This upright body of a balancing robot (60 a year; mm, heights from the floor, widths from the middle, depths from the front face) carries two gear motors 18.8 wide and 22.4 deep, axes 26.8 out and 13 deep, shafts 33 up, cases running from 21.8 to 58.8 up, their necks (22.4 round, with flats 17.2 apart) on to 70, and motors ending at 85. Between them comes a snap-in switch for a 13.5 x 8.5 opening, 79 up; above, a 53 x 26 controller, 108.5 up and 0.5 left, USB leftward; a board plugged behind it, 16.8 deep, with holes 21 left (17 above and below centre) and 29.7 right (11 above and below); and a 44 square driver board, 153.5 up, holes 38 apart, whose leads to the motors, two a side and 1.6 thick, need strain relief. A cell tray meets its foot at 19, screwed 13 out each side and 33.5 up in the middle, and its sensor, 16 wide, goes in between the outer screws; students must see boards and motors, wheels start 40 out, and a topple puts 22 N on the top edge.

The boards and motors stack on one plate, 76 mm wide to stay 2 mm inside each wheel. I print it in PETG, face down: the layers then run along the plate, as a topple bends it, and all pockets open upward. The upper left boss for the plugged board juts 3 mm past its rail, over the hollowed web, so it starts on the web, 5 mm deep. Started at 8, level with the plate's back, its underside would hang 3 mm above the web and sag.

The motors lie in pockets with 0.2 mm of play a side. The opening between them lets a cable tie pass round each leg. Those legs are the weakest section: 22 N × 126 mm / 100 mm³ = 28 MPa, against about 35 MPa for the print.

The controller's window and USB notch cut most of the width, so a post 11 mm wide and 16.8 mm deep and two rails carry the load round them. Their back faces also seat the plugged board. Elsewhere the 8 mm plate is hollowed to 5 mm, behind the driver and between the motors. Four pads hold the driver 1.6 mm off that web, which clears its solder joints. The switch snaps into a panel thinned to 1.6 mm.

The model, in FreeCAD:

```python
"""Chassis. X to the right, Y the height over the floor, the face on Z = 0."""

import math

import FreeCAD as App
import Part
from FreeCAD import Vector

SIDES = (-1, 1)
PLAY, LEAD_IN = 0.2, 0.4  # a side, round what goes into a printed pocket
SMALL_PILOT, SMALL_CLEAR, SMALL_DEEP = 1.75, 2.4, 5.5  # for tapping screws ST2.2
LARGE_PILOT, LARGE_CLEAR, LARGE_DEEP = 2.3, 3.4, 8.5  # for tapping screws ST2.9
WHEEL_D = 66
AXLE_Z = WHEEL_D / 2
MOTOR_X = 26.8
CASE_W = 18.8
CASE_T = 22.4
CASE_BELOW = 11.2
CASE_ABOVE = 25.8
NECK_W, NECK_TOP = 17.2, 37
FACE_Y = -13
PLATE_W, PLATE_FOOT, PLATE_TOP, SHOULDER, CORNER_R, EDGE_BREAK = 76, 19, 175.5, 15, 3, 0.6
PLATE_T, WEB_T, EDGE_RIB = 8, 5, 2
MOTOR_LIP = -FACE_Y - CASE_T / 2
POCKET_WALL, POCKET_TOP = 1.6, 86.5
SLOT_W, SLOT_FOOT, SLOT_TOP = 11.5, 26, 80.5
OPENING_W, OPENING_FOOT, OPENING_TOP = 25, 43, 71.5
DRIVER_Z, DRIVER_WINDOW, DRIVER_WINDOW_R, DRIVER_DEPTH = 153.5, 36, 2, 6.6
CONTROLLER_X, CONTROLLER_Z, CONTROLLER_DEPTH = -0.5, 108.5, 4.2
SIGHT_H, SIGHT_FROM, SIGHT_TO, BUTTON_SLOT_FROM, BUTTON_SLOT_TO, BAR_T = 24, -20, 25, -26.4, -23, 1.4
NOTCH_H, NOTCH_TO = 15, -29.1  # the notch clears the grip of a micro-USB B plug
USB_WAY_W, USB_WAY_H = 8.2, 3.2  # the window for its nose
SWITCH_Z, SWITCH_PANEL = 79, 1.6
FOOT_SCREW_X, FOOT_BOSS_W, FOOT_BOSS_H = 13, 8, 10  # the sensor passes between the bosses with 1 a side
BRACE_Z = 33.5
BRACE_HEAD_D = 6
BRACE_SUNK = 1.4
MOTOR_WIRE, GRIP_X, GRIP_Z, GRIP_W, GRIP_L, GRIP_DEEP = 1.6, 33.2, 93.5, 6, 6, 4.4  # strain relief of the motor leads
BOSS_D, FRAME_H, JOINT_WAY = 6, 34, 2
BOARD_T = 1.6
PITCH = 2.54
PIN_TAIL = 1.3
SPACER_H = 2.5
DRIVER_SIZE, DRIVER_HOLES = 44, 38
CONTROLLER_L, CONTROLLER_W, HEADER_X, HEADER_Y, HEADER_WAYS = 53, 26, 2.1, 11.43, 19
USB_MOUTH = -27.3
USB_TUCK = -USB_MOUTH - CONTROLLER_L / 2
CARRIER_FROM = -33.5
CARRIER_TO = 24
EAR_W = 7
CARRIER_HOLES = [(CARRIER_TO - EAR_W / 2, s * FRAME_H / 2) for s in SIDES] + [(-30.2, s * 11) for s in SIDES]
POST_GRIP_X = CONTROLLER_X - CARRIER_FROM + PLAY + MOTOR_WIRE / 2  # the right motor's leads go in past the board's edge
STRIP_H = 8.5
CARRIER_DEPTH = CONTROLLER_DEPTH + BOARD_T + SPACER_H + STRIP_H
BEZEL_W = 15
BEZEL_H = 10.5
SWITCH_W = 13.3
SWITCH_H = 8.3


def row(count, pitch):
    """Even places about zero."""
    return [(k - (count - 1) / 2) * pitch for k in range(count)]


def upright(shape):
    """The edges along Z."""
    return [e for e in shape.Edges if e.BoundBox.ZLength > 0.1]


def block(x, y, w, h, below, t, radius=0):
    """A block from its low corner, starting so far behind the chassis plate's face and running back."""
    box = Part.makeBox(w, h, t, Vector(x, y, -below - t))
    return box.makeFillet(radius, upright(box)) if radius else box


def two_flats(diameter, across):
    """A circle with two flats, as on the gear motor's neck."""
    r, x = diameter / 2, across / 2
    z = math.sqrt(r**2 - x**2)
    a, b, c, d = Vector(-x, 0, z), Vector(x, 0, z), Vector(x, 0, -z), Vector(-x, 0, -z)
    curves = [Part.Arc(a, Vector(0, 0, r), b), Part.LineSegment(b, c),
              Part.Arc(c, Vector(0, 0, -r), d), Part.LineSegment(d, a)]
    return Part.Face(Part.Wire([curve.toShape() for curve in curves]))


def countersunk(radius, sink_radius, deep, place, way):
    """A screw hole with a 90 degree countersink."""
    sink = sink_radius - radius
    cone = Part.makeCone(sink_radius, radius, sink, place, way)
    return cone.fuse(Part.makeCylinder(radius, deep - sink, place + way * sink, way))


half = PLATE_W / 2
neck = two_flats(CASE_T + 2 * PLAY, NECK_W + 2 * PLAY)
pocket_w = CASE_W + 2 * PLAY
between = 2 * (MOTOR_X - pocket_w / 2 - POCKET_WALL)
bay_from, bay_l, bay_h = CONTROLLER_X - CONTROLLER_L / 2 - PLAY, CONTROLLER_L + USB_TUCK + 2 * PLAY, CONTROLLER_W + 2 * PLAY
frame_from = CONTROLLER_X - CARRIER_TO + EAR_W / 2 - BOSS_D / 2
frame_foot, frame_top = CONTROLLER_Z - FRAME_H / 2, CONTROLLER_Z + FRAME_H / 2
carrier_screws = [(CONTROLLER_X - x, CONTROLLER_Z + y) for x, y in CARRIER_HOLES]
driver_screws = [(x, DRIVER_Z + y) for x in row(2, DRIVER_HOLES) for y in row(2, DRIVER_HOLES)]

corners = [(-half, PLATE_FOOT), (half, PLATE_FOOT), (half, PLATE_TOP - SHOULDER), (half - SHOULDER, PLATE_TOP),
           (SHOULDER - half, PLATE_TOP), (-half, PLATE_TOP - SHOULDER), (-half, PLATE_FOOT)]
chassis = Part.Face(Part.makePolygon([Vector(x, y, 0) for x, y in corners])).extrude(Vector(0, 0, -PLATE_T))
chassis = chassis.makeFillet(CORNER_R, [e for e in upright(chassis) if e.CenterOfMass.y > PLATE_TOP - SHOULDER - 1])
outline = max(chassis.Faces, key=lambda f: f.CenterOfMass.z)

# The back is hollowed to a web behind the driver and between the motors
upper = outline.makeOffset2D(-EDGE_RIB).extrude(Vector(0, 0, -PLATE_T)).translated(Vector(0, 0, -WEB_T))
upper = upper.cut(block(-half, 0, PLATE_W, frame_top, WEB_T, PLATE_T))
lower = block(-between / 2, 0, between, POCKET_TOP + POCKET_WALL, WEB_T, PLATE_T)
lower = lower.cut([block(s * FOOT_SCREW_X - FOOT_BOSS_W / 2, PLATE_FOOT, FOOT_BOSS_W, FOOT_BOSS_H, WEB_T, PLATE_T)
                   for s in SIDES])
chassis = chassis.cut([upper, lower])

# Pads for the driver board
chassis = chassis.multiFuse([Part.makeCylinder(BOSS_D / 2 - PLAY, DRIVER_DEPTH - WEB_T, Vector(x, y, -DRIVER_DEPTH))
                             for x, y in driver_screws]).removeSplitter()
driver_w = DRIVER_SIZE + 2 * PLAY
chassis = chassis.cut(block(-driver_w / 2, DRIVER_Z - driver_w / 2, driver_w, driver_w, DRIVER_DEPTH, PLATE_T))
chassis = chassis.removeSplitter()

# A deep post and two rails lead a fall's load round the controller's window and carry the carrier board; slots grip the motors' leads
boss_mid, boss_to = frame_from + BOSS_D / 2, frame_from + BOSS_D
lower_boss = Part.Arc(Vector(frame_from, frame_foot, -WEB_T), Vector(boss_mid, frame_foot - BOSS_D / 2, -WEB_T),
                      Vector(boss_to, frame_foot, -WEB_T)).toShape()
post = Part.makePolygon([Vector(boss_to, frame_foot, -WEB_T), Vector(half, frame_foot, -WEB_T),
                         Vector(half, frame_top, -WEB_T), Vector(boss_to, frame_top, -WEB_T)])
# the upper left boss juts out over the web and has to stand on it
upper_boss = Part.Arc(Vector(boss_to, frame_top, -WEB_T), Vector(boss_mid, frame_top + BOSS_D / 2, -WEB_T),
                      Vector(frame_from, frame_top, -WEB_T)).toShape()
end = Part.makeLine(Vector(frame_from, frame_top, -WEB_T), Vector(frame_from, frame_foot, -WEB_T))
frame = Part.Face(Part.Wire([lower_boss] + post.Edges + [upper_boss, end])).extrude(Vector(0, 0, WEB_T - CARRIER_DEPTH))
grip = block(-GRIP_X - GRIP_W / 2, GRIP_Z - GRIP_L / 2, GRIP_W, GRIP_L, WEB_T, CARRIER_DEPTH - WEB_T, 1)
chassis = chassis.multiFuse([frame, grip]).removeSplitter()
chassis = chassis.cut(block(bay_from, CONTROLLER_Z - bay_h / 2, bay_l, bay_h, CONTROLLER_DEPTH, CARRIER_DEPTH))
chassis = chassis.cut([
    block(-GRIP_X - MOTOR_WIRE / 2, GRIP_Z - GRIP_L / 2, MOTOR_WIRE, GRIP_L, CARRIER_DEPTH - GRIP_DEEP, GRIP_DEEP),
    block(POST_GRIP_X - MOTOR_WIRE / 2, frame_foot, MOTOR_WIRE, FRAME_H, CARRIER_DEPTH - GRIP_DEEP, GRIP_DEEP),
]).removeSplitter()
chassis = chassis.makeChamfer(LEAD_IN, [e for e in chassis.Edges if e.CenterOfMass.z < 0.1 - CARRIER_DEPTH])

# Windows, slots and the notch for the USB plug
sight_foot = CONTROLLER_Z - SIGHT_H / 2
windows = [
    block(-DRIVER_WINDOW / 2, DRIVER_Z - DRIVER_WINDOW / 2, DRIVER_WINDOW, DRIVER_WINDOW, 0, PLATE_T, DRIVER_WINDOW_R),
    block(SIGHT_FROM, sight_foot, SIGHT_TO - SIGHT_FROM, SIGHT_H, 0, PLATE_T, 1),
    block(BUTTON_SLOT_FROM, sight_foot, BUTTON_SLOT_TO - BUTTON_SLOT_FROM, SIGHT_H, 0, PLATE_T, 1),
    block(NOTCH_TO - NOTCH_H, CONTROLLER_Z - NOTCH_H / 2, NOTCH_H, NOTCH_H, 0, PLATE_T, 1),
    block(-OPENING_W / 2, OPENING_FOOT, OPENING_W, OPENING_TOP - OPENING_FOOT, 0, PLATE_T, CORNER_R),
    # KCD11 panel opening
    block(-(SWITCH_W + PLAY) / 2, SWITCH_Z - (SWITCH_H + PLAY) / 2, SWITCH_W + PLAY, SWITCH_H + PLAY, 0, PLATE_T),
]
windows += [block(s * MOTOR_X - SLOT_W / 2, SLOT_FOOT, SLOT_W, SLOT_TOP - SLOT_FOOT, 0, PLATE_T, CORNER_R) for s in SIDES]
chassis = chassis.cut(windows)
face = max(chassis.Faces, key=lambda f: f.CenterOfMass.z)
chassis = chassis.makeChamfer(EDGE_BREAK, face.OuterWire.Edges)
face = max(chassis.Faces, key=lambda f: f.CenterOfMass.z)
rim = face.OuterWire
chassis = chassis.makeChamfer(LEAD_IN - 0.1, [e for w in face.Wires if not w.isSame(rim) for e in w.Edges])

# Pockets for the TT gear motors: the case's shoulders bear on the neck's cradle
case_foot = AXLE_Z - CASE_BELOW - PLAY
pockets = []
for s in SIDES:
    x = s * MOTOR_X - pocket_w / 2
    pockets.append(block(x, case_foot, pocket_w, CASE_BELOW + CASE_ABOVE + PLAY, MOTOR_LIP, PLATE_T))
    pockets.append(block(x, AXLE_Z + NECK_TOP, pocket_w, POCKET_TOP - AXLE_Z - NECK_TOP, MOTOR_LIP, PLATE_T))
chassis = chassis.cut(pockets)
cradle = neck.extrude(Vector(0, NECK_TOP - CASE_ABOVE, 0))
chassis = chassis.cut([cradle.translated(Vector(s * MOTOR_X, AXLE_Z + CASE_ABOVE, FACE_Y)) for s in SIDES])
rings = []
for inset in (0, 2 * LEAD_IN):
    x, z = pocket_w / 2 + LEAD_IN - inset, inset - PLATE_T
    low, high = case_foot - LEAD_IN + inset, AXLE_Z + CASE_ABOVE + LEAD_IN - inset
    rings.append(Part.makePolygon([Vector(-x, low, z), Vector(x, low, z), Vector(x, high, z), Vector(-x, high, z),
                                   Vector(-x, low, z)]))
funnel = Part.makeLoft(rings, True, True)
chassis = chassis.cut([funnel.translated(Vector(s * MOTOR_X, 0, 0)) for s in SIDES])

# Room for the controller's parts and solder joints and for the switch's barbs; the notch's wall runs on behind the USB window
chassis = chassis.cut([
    block(BUTTON_SLOT_TO - 1, sight_foot, SIGHT_FROM - BUTTON_SLOT_TO + 2, SIGHT_H, BAR_T, USB_WAY_H),
    block(NOTCH_TO, CONTROLLER_Z - USB_WAY_W / 2, BUTTON_SLOT_TO - NOTCH_TO, USB_WAY_W, BAR_T, USB_WAY_H),
    block(SIGHT_TO - 1, sight_foot, bay_from + bay_l - SIGHT_TO + 1, SIGHT_H, BAR_T, USB_WAY_H),
]).removeSplitter()
joints_l = HEADER_WAYS * PITCH + USB_TUCK
chassis = chassis.cut([block(CONTROLLER_X + HEADER_X + USB_TUCK / 2 - joints_l / 2,
                             CONTROLLER_Z + s * HEADER_Y - JOINT_WAY / 2, joints_l, JOINT_WAY,
                             CONTROLLER_DEPTH - PIN_TAIL - PLAY, USB_WAY_H) for s in SIDES])
chassis = chassis.cut(block(-(BEZEL_W + 2) / 2, SWITCH_Z - BEZEL_H / 2, BEZEL_W + 2, BEZEL_H, SWITCH_PANEL, PLATE_T, 1))

# Screw holes
toward_face, toward_back = Vector(0, 0, 1), Vector(0, 0, -1)
chassis = chassis.cut(Part.makeCylinder(BRACE_HEAD_D / 2 + PLAY, BRACE_SUNK - PLAY, Vector(0, BRACE_Z, 0), toward_back))
holes = [countersunk(LARGE_CLEAR / 2, BRACE_HEAD_D / 2 + PLAY, WEB_T, Vector(0, BRACE_Z, PLAY - BRACE_SUNK), toward_back)]
for below, screws in ((DRIVER_DEPTH, driver_screws), (CARRIER_DEPTH, carrier_screws)):
    holes += [countersunk(SMALL_PILOT / 2, SMALL_CLEAR / 2, SMALL_DEEP, Vector(x, y, -below), toward_face)
              for x, y in screws]
holes += [countersunk(LARGE_PILOT / 2, LARGE_CLEAR / 2, LARGE_DEEP, Vector(s * FOOT_SCREW_X, PLATE_FOOT, -PLATE_T / 2),
                      Vector(0, 1, 0)) for s in SIDES]
chassis = chassis.cut(holes)

result = chassis.removeSplitter()
Part.show(result)
```
